A small camera aircraft stands on three thin legs, and each needs an end that grips, softens the landing and can be replaced in the field by hand.

The leg ends in a plain aluminium rod, 4 mm thick, cut square, with at least 60 mm of it free. It leans 43 degrees from upright. The aircraft stands level when the centre of the rod's end is 3.9 mm above the ground. The foot must not come off when it is pulled out of grass, and it must not let the rod's edge cut through on gravel.

Worst landing: 28 N straight up on one foot. It lives outdoors in sun and damp. Yearly need: 1,200.

Grip, softness and a push-on fit all point to a moulded rubber cap. EPDM stands sun and damp.

The end is a half ball of 3.5 mm radius, so the ground touches the same round surface however far the leg leans. Its centre lies 0.5 mm beyond the rod's end, which leaves 4 mm of rubber along the axis and sets the standing height. Leaning at 43 degrees, the rod's lower edge stays 2.5 mm above the ground, with about 1.5 mm of rubber over it at the thinnest place.

The bore is 3.6 mm for the 4 mm rod. The rubber is stretched by a ninth and holds by its own grip over 12 mm of length, without glue, so a worn foot is pulled off and a new one pushed on. Outside it is 7 mm across and 16 long, with a 0.8 mm chamfer at the upper rim.

The part in build123d (millimetres):

```python
"""Foot, drawn upside down: z = 0 is the upper rim, where the rod goes in, and the half ball that meets the ground is on top."""

from build123d import *

FOOT_D, FOOT_LENGTH, FOOT_SOLE, FOOT_BORE = 7, 16, 4, 3.6
ON_FLOOR = (Align.CENTER, Align.CENTER, Align.MIN)

with BuildPart() as part:
    Cylinder(FOOT_D / 2, FOOT_LENGTH - FOOT_D / 2, align=ON_FLOOR)
    chamfer(part.edges().sort_by(Axis.Z)[0], 0.8)
    with Locations((0, 0, FOOT_LENGTH - FOOT_D / 2)):
        Sphere(FOOT_D / 2, arc_size1=0, align=ON_FLOOR)
    with Locations(-Plane.XY):
        Hole(FOOT_BORE / 2, FOOT_LENGTH - FOOT_SOLE)

result = part.part
```
